A fogging cabinet stands on a tube frame and is fetched by a robot that drives in and out under it sideways. The part wanted is the skirt that hides the frame and the floor's edge. Datum: the cabinet's middle, and its floor's underside.

- The hood above is 500 × 580 mm with R30 corners; its lower edge is at +57 mm. A strip 518 mm long lies along the foot of each side, centred, and the line of its front edge should run on down the skirt.
- The floor's upturned rims stand 246.3 and 286.3 mm from the middle at floor level, leaning out 1 degree. The two end rims have M4 nuts at x = ±172, height +41.
- Frame tubes, 25.4 mm, pass out at the ends. In front they are at x = -192 and -100, with their axes at -12.7 mm. Behind they are at ±192, and bend down on a 115 mm radius from 205 mm behind the middle, so their axes cross the wall's line at -48 mm.
- With the cabinet parked, the robot's catches pass out sideways at -31 mm, between 223 mm ahead of the middle and 159 behind. Its deck passes at -75 mm.
- Wiped with peroxide; 100 a year.

It is a closed ring of thin wall with round corners, so I thermoform it in one piece from ABS and rout the openings. The wall is 2.4 mm and leans 1 degree, which frees it from the tool and follows the floor's rims with 0.3 mm between.

The catches set the lower edge. Over most of the length the skirt ends 26 mm below the floor, which leaves over 5 mm above them. Only the front 52 mm, ahead of where they pass, runs down to 46 mm. There the edge turns in with a 20 mm radius, and the deck still clears it by 30 mm.

The front tubes pass through slots 28 mm wide and open below, so the skirt drops over the frame after the frame is welded. The rear tubes dip just under the edge, which would clear them by only 2.6 mm, so it has the same slots over them. Two 5 mm holes at each end take M4 screws into the rims' nuts. A groove 0.8 mm deep runs down each side near the front, and leaves 1.6 mm of wall.

CAD program (build123d, mm):

```python
"""Apron, drawn with the cabinet carried.

The origin is on the ground under the robot's middle. The cabinet's middle is at y = 50,
its floor's underside at z = 470.7, and its front looks toward -y.
"""

import math
from build123d import *

def grid(x, y, at=(0, 0)):
    """The places x and y to each side of a middle."""
    return [(at[0] + u, at[1] + v) for v in sorted({-y, y}) for u in sorted({-x, x})]


SHUT_LINE = 0.3
TUBE_D = 25.4
LEG_X = 192
INNER_X = -100
HOOP_Z = 458
CABINET = CABINET_W, CABINET_L, CABINET_R = 500, 580, 30
CABINET_Y = 50
HOOD_Z = 528
SEAM = 252
CABINET_FRONT = CABINET_Y - CABINET_L / 2
CABINET_REAR = CABINET_Y + CABINET_L / 2
APRON_Z, APRON_WALL, APRON_NOTCH_Y, APRON_NOTCH_Z, APRON_MOUTH = 425, 2.4, -188, 445, (448, 528, 8)
APRON = [(0, HOOD_Z - SHUT_LINE), (1.8, APRON_Z, 20)]
APRON_SLOTS, APRON_SLOT = [(-LEG_X, CABINET_FRONT), (INNER_X, CABINET_FRONT), *grid(LEG_X, 0, (0, CABINET_REAR))], (28, 80)
STRIP_L = 2 * SEAM + 14
APRON_SEAM, APRON_SEAM_AT, APRON_SEAM_DEPTH = (2.5, 110), (0, -33), 0.8  # the strip's front edge runs on as a groove
FLOOR_Z = HOOP_Z + TUBE_D / 2
FLOOR_RIM = [(2.4, 546), (3.7, FLOOR_Z)]
APRON_SCREW_Z = 512
APRON_SCREWS = grid(172, 0)
CUT = Mode.SUBTRACT
X, Y, Z = Vector(1, 0, 0), Vector(0, 1, 0), Vector(0, 0, 1)
MIDDLE = [(0, 0)]


def wall_plane(plan, profile, z, side, wall=0.0, y=0.0):
    """The plane of a shell's flat side at height z, looking out; with wall, that of its inner face."""
    (i0, z0, *_), (i1, z1, *_) = next((a, b) for a, b in zip(profile, profile[1:]) if min(a[1], b[1]) <= z <= max(a[1], b[1]))
    lean = (i1 - i0) / (z1 - z0)
    out = (side + Z * lean).normalized()
    return Plane(side * (plan[abs(side.Y) > 0.5] / 2 - i0 - lean * (z - z0)) + Vector(0, y, z) - out * wall, Z.cross(side), out)


FLOOR_ENDS = [wall_plane(CABINET, FLOOR_RIM, APRON_SCREW_Z, side, y=CABINET_Y) for side in (-Y, Y)]
APRON_SIDES = [wall_plane(CABINET, APRON, APRON_SCREW_Z, side, y=CABINET_Y - STRIP_L / 2) for side in (-X, X)]


def outline(points):
    """A face through corners (u, v) or (u, v, radius)."""
    with BuildSketch() as sketch:
        with BuildLine():
            Polyline(*[p[:2] for p in points], close=True)
        make_face()
        for p in points:
            if len(p) > 2:
                fillet(sketch.vertices().sort_by_distance((*p[:2], 0))[0], p[2])
    return sketch.face()


def beside(points, t):
    """The line t to the left of a line of corners, with radii about the same centres."""
    ways = [(Vector(b[:2]) - Vector(a[:2])).normalized() for a, b in zip(points, points[1:])]
    line = []
    for p, a, b in zip(points, [ways[0], *ways], [*ways, ways[-1]]):
        q = Vector(p[:2]) + Z.cross(a + b) * (t / (1 + a.dot(b)))
        line.append((q.X, q.Y, *[r - t * math.copysign(1, a.cross(b).Z) for r in p[2:]]))
    return line


def run_on(a, b, v):
    """Where the line through a and b reaches height v."""
    return a[0] + (b[0] - a[0]) * (v - a[1]) / (b[1] - a[1]), v


def slab(size, z0, z1, at=MIDDLE, plane=Plane.XY, mode=Mode.ADD):
    """Rectangles (width, length) or (width, length, corner radius), from z0 to z1 over the plane."""
    w, l, r = (*size, 0)[:3]
    with BuildSketch(plane.offset(z0)) as sketch:
        with Locations(*at):
            if 2 * r >= min(w, l):
                SlotOverall(max(w, l), min(w, l), rotation=90 * (l > w))
            elif r:
                RectangleRounded(w, l, r)
            else:
                Rectangle(w, l)
    extrude(sketch.sketch, z1 - z0, dir=plane.z_dir, mode=mode)


def boss(d, z0, z1, at=MIDDLE, plane=Plane.XY, mode=Mode.ADD):
    with BuildSketch(plane.offset(z0)) as sketch:
        with Locations(*at):
            Circle(d / 2)
    extrude(sketch.sketch, z1 - z0, dir=plane.z_dir, mode=mode)


def holes(d, z0, z1, at=MIDDLE, plane=Plane.XY):
    boss(d, z0, z1, at, plane, CUT)


def tub(plan, profile, wall=0.0, past=0.0, closed=False):
    """The solid that a profile bounds on its way round a rounded rectangle. With wall, the room inside, running past the rim."""
    w, l, r = plan
    line = [(r - p[0], *p[1:]) for p in profile] + [(0, profile[-1][1])]
    way = 1 if profile[-1][1] > profile[0][1] else -1
    line = beside([(0, profile[0][1])] * closed + line, way * wall)
    if not closed:
        rim = run_on(line[0], line[1], profile[0][1] - way * past)
        line = [(0, rim[1]), rim, *line[1:]]
    section, a, b = Plane.XZ * outline(line), w / 2 - r, l / 2 - r
    with BuildPart() as body:
        slab((2 * a, 2 * b), *sorted((line[0][1], line[-1][1])))
        for k, (x, y) in enumerate([(a, b), (-a, b), (-a, -b), (a, -b)]):
            face = Pos(x, y) * Rot(0, 0, 90 * k) * section
            revolve(face, Axis((x, y, 0), Z), 90)
            extrude(face, 2 * (b, a)[k % 2], dir=(-Y, X, Y, -X)[k])
    return body.part


with BuildPart() as apron:
    add(Pos(0, CABINET_Y) * tub(CABINET, APRON))
    add(Pos(0, CABINET_Y) * tub(CABINET, APRON, APRON_WALL, 1), mode=CUT)
    slab(APRON_MOUTH, APRON_Z, APRON_NOTCH_Z, [(0, CABINET_Y)], mode=CUT)
    slab((CABINET_W, CABINET_L), APRON_Z, APRON_NOTCH_Z, [(0, APRON_NOTCH_Y + CABINET_L / 2)], mode=CUT)
    slab(APRON_SLOT, APRON_Z, FLOOR_Z + 1, APRON_SLOTS, mode=CUT)
    for plane in FLOOR_ENDS:
        holes(5, -1, 5, APRON_SCREWS, plane)
    for plane in APRON_SIDES:
        slab(APRON_SEAM, -APRON_SEAM_DEPTH, 1, [APRON_SEAM_AT], plane, CUT)

result = apron.part
```
